Between the upright of a steered front wheel and its inner bearing, a distance piece must hold the bearing 10.5 mm off the upright's face. It slips over a 17 mm axle journal and bears on the inner ring of a 6203 bearing, 24.4 mm across, without touching the turning seal; on the other side it bears on an aluminium face round a 20 mm hole. The axle nut clamps the stack with about 10 kN, the place is wet and dirty, and 400 are used a year.

The piece works only in compression, and its length sets where the wheel sits. A turned steel sleeve gives two parallel faces cheaply. Free-cutting 11SMnPb30 is strong enough and machines quickly from bar, and zinc plating deals with the wet.

The length is 10.5 mm. The bore is 17.5 mm, so the sleeve slides over the journal and leaves the centring to the bearing.

The outside is 24 mm, just under the inner ring's 24.4 mm, which keeps it off the seal. It also has to be as large as that for the aluminium's sake. With 0.3 mm chamfers the contact ring runs from 20 to 23.4 mm, or 116 mm², so 10 kN presses with 86 MPa, well below the yield of a hardened aluminium alloy.

Both ends are alike, so it cannot be fitted the wrong way round.

CAD program (CadQuery, mm):

```python
"""Axle collar."""

import cadquery as cq

TRACK = 605
KINGPIN_Y = 200
WEB_IN = 25
WEB_OUT = 50
STUB_D = 17
FRONT_BEARINGS = (-42, -4)  # 6203, 17 x 40 x 12


def turned(profile):
    """Revolves a profile of (radius, z) about z."""
    return cq.Workplane("XZ").polyline(profile).close().revolve(360, (0, 0), (0, 1))


WEB_Z = [KINGPIN_Y + y - TRACK / 2 for y in (WEB_IN, WEB_OUT)]


def sleeve(length, bore=STUB_D + 0.5, d=24):
    r, b, c = d / 2, bore / 2, 0.3
    return [(b, 0), (r - c, 0), (r, c), (r, length - c), (r - c, length), (b, length)]


AXLE_COLLAR = sleeve(FRONT_BEARINGS[0] - WEB_Z[1])

result = turned(AXLE_COLLAR)
```
